We need a plate that carries a small servo motor, shaft down, on three cast posts and lets the fitter tension its belt.

Datum: motor axis, z = 0 at the post tops. Posts with M4 threads stand at (−32.8, −12), (29.2, −14) and (30.2, 0). The belt runs off at 72° from the x axis, 7 mm below the post tops, and needs 3 mm of adjustment along that line.

The motor stands on top: flange 40 mm square, pilot Ø30 × 2.5, two M4 × 8 screws on Ø46 at 45° and 225° through its 4 mm flange. It weighs 0.5 kg; the belt pulls 100 N at peak.

Neighbours: a 40 mm square motor centred at (−44.8, 26); a housing wall at y = −22 near the first post and −24 near the others; a turning pulley centred at (13.8, 42.4), whose Ø64 rim lies 1 mm below the post tops and whose Ø24 hub rises to 9 mm above them. Quantity: 4,000 a year.

100 N some 11 mm below the motor's face is a tilting moment of about 1 N m, so strength isn't the issue. The thread is: the M4 × 8 screws have 4 mm left after the motor's flange. In 4 mm of S235 steel they get nearly six turns and don't reach the pulley below.

The plate is flat on both sides, because 1 mm under it a pulley turns. The blank is laser cut: a 42 mm square under the motor, with an arm 15 mm wide to each post. That leaves 3.3 mm to the next motor at the end of the travel.

The three slots all lie at 72°, along the belt, and are 4.5 mm wide with 3 mm of travel. The plate so slides without turning, and the belt stays square on its pulleys.

The laser's edge is too rough to centre a motor, so the pilot hole is bored to 30.02 mm and the threads are cut on the mill.

The model, in build123d:

```python
"""J4 motor plate."""

import math
from typing import NamedTuple
from build123d import *

UP, DOWN = (0, 0, 1), (0, 0, -1)
PITCH = {3: 0.5, 4: 0.7, 8: 1.25}
CLEARANCE = {3: 3.4, 4: 4.5, 8: 9}
DRILL_POINT = 140
LEAD_IN = 0.4


class Holes(NamedTuple):
    """A pattern of like holes: their mouths, and the way into the metal."""

    name: str
    spots: list
    way: tuple
    d: float
    depth: float
    blind: bool = False
    tap: float = 0
    thread: float = 0
    counterbore: tuple = ()
    countersink: float = 0
    reamed: bool = False


def ring(radius, angles, z, centre=(0, 0)):
    return [(centre[0] + radius * math.cos(math.radians(a)), centre[1] + radius * math.sin(math.radians(a)), z) for a in angles]


def lean(height, degrees):
    return height * math.tan(math.radians(degrees))


def bearing(start, end):
    return math.degrees(math.atan2(end[1] - start[1], end[0] - start[0]))


def tapped_through(name, size, spots, way, depth):
    return Holes(name, spots, way, round(size - PITCH[size] + 0.04, 1), depth, False, size, depth)


ARM_2 = 175


class Motor(NamedTuple):
    side: float
    corner: float
    length: float
    cap: float
    flange: float
    pilot: float
    circle: float
    screws: tuple
    shaft: float
    shaft_length: float
    drum: float
    pilot_height: float
    oil_seal: float = 0
    brake: float = 0


MOTOR_100 = Motor(40, 54, 52, 17, 4, 30, 46, (45, 225), 8, 25, 20, 2.5)
BELT_PITCH = 3
PITCH_LINE = 0.38


class Pulley(NamedTuple):
    teeth: int

    @property
    def pitch_r(self):
        return self.teeth * BELT_PITCH / math.tau

    @property
    def tip_r(self):
        return round(self.pitch_r - PITCH_LINE, 2)

    @property
    def clear_r(self):
        """A radius outside the teeth, which the lathe leaves as the bar has them."""
        return self.tip_r + 0.3


class Belt(NamedTuple):
    """An endless belt on two pulleys; low is the height of its lower edge."""

    small: Pulley
    large: Pulley
    teeth: int
    width: float
    low: float

    @property
    def span(self):
        free = self.teeth * BELT_PITCH - math.pi * (self.small.pitch_r + self.large.pitch_r)
        return (free + math.sqrt(free**2 - 8 * (self.large.pitch_r - self.small.pitch_r) ** 2)) / 4


MOTOR_BELT = Belt(Pulley(20), Pulley(64), 75, 9, 284.5)
ROLL_BELT = Belt(Pulley(16), Pulley(57), 116, 15, 238.5)
PLATE_T = 4
SLOT_TRAVEL = 3
SHAFT_AT = (ARM_2, 0)
ROLL_WAY = 172
MOTOR_WAY = 252
IDLER = ring(ROLL_BELT.span, [ROLL_WAY], 0, SHAFT_AT)[0][:2]
J4_MOTOR = ring(MOTOR_BELT.span, [MOTOR_WAY], 0, IDLER)[0][:2]
J4_POSTS = [(12, -38), (74, -40), (75, -26)]


def turned(profile):
    """The solid of an (r, z) outline about Z."""
    with BuildPart() as part:
        with BuildSketch(Plane.XZ):
            with BuildLine():
                Polyline(*profile, close=True)
            make_face()
        revolve(axis=Axis.Z)
    return part.part


def drill(*patterns):
    """Cuts patterns of holes into the piece that is being built."""
    for holes in patterns:
        r, over = (holes.tap or holes.d) / 2, 0 if holes.blind else 0.3
        outline = [(0, -0.3), (r, -0.3)]
        if holes.counterbore:
            seat_d, seat = holes.counterbore
            outline = [(0, -0.3), (seat_d / 2, -0.3), (seat_d / 2, seat), (r, seat)]
        if holes.countersink:
            mouth = outline[1][0]
            outline[1:2] = [(holes.countersink / 2 + 0.3, -0.3), (mouth, holes.countersink / 2 - mouth)]
        if holes.blind and holes.tap:
            outline += [(r, holes.thread), (holes.d / 2, holes.thread)]
            r = holes.d / 2
        outline += [(r, holes.depth + over), (0, holes.depth + over + holes.blind * lean(r, 90 - DRILL_POINT / 2))]
        tool = turned(outline)
        add([Plane(spot, z_dir=holes.way).location * tool for spot in holes.spots], mode=Mode.SUBTRACT)


def bar(start, end, width):
    with BuildSketch() as sketch:
        with Locations(Location(((start[0] + end[0]) / 2, (start[1] + end[1]) / 2, 0), bearing(start, end))):
            SlotCenterToCenter(math.dist(start[:2], end[:2]), width)
    return sketch.sketch


def bore(d, mouth, depth, centre=(0, 0), lead_in=LEAD_IN):
    """A machined seat with its lead-in; a negative depth goes down."""
    way = math.copysign(lead_in, depth)
    return Pos(*centre) * turned([(0, mouth), (d / 2 + lead_in, mouth), (d / 2, mouth + way), (d / 2, mouth + depth), (0, mouth + depth)])


MOTOR_TAPS = tapped_through("motor", 4, ring(MOTOR_100.circle / 2, MOTOR_100.screws, PLATE_T), DOWN, PLATE_T)
PLATE_BORE = MOTOR_100.pilot + 0.02


def motor_plate_blank(motor, posts, toward):
    """A square under the motor and an arm to each post; the slots lie along the belt."""
    spots, angle = [(x - motor[0], y - motor[1]) for x, y in posts], bearing(motor, toward)
    with BuildSketch() as sketch:
        RectangleRounded(MOTOR_100.side + 2, MOTOR_100.side + 2, 4)
        for spot in spots:
            add(bar((0, 0), spot, 15))
        with Locations(*spots):
            SlotCenterToCenter(SLOT_TRAVEL, CLEARANCE[4], rotation=angle, mode=Mode.SUBTRACT)
    return sketch.sketch


blank = motor_plate_blank(J4_MOTOR, J4_POSTS, IDLER)

with BuildPart() as part:
    extrude(blank, PLATE_T, UP)
    add(bore(PLATE_BORE, PLATE_T, -PLATE_T), mode=Mode.SUBTRACT)
    drill(MOTOR_TAPS)

result = part.part
```
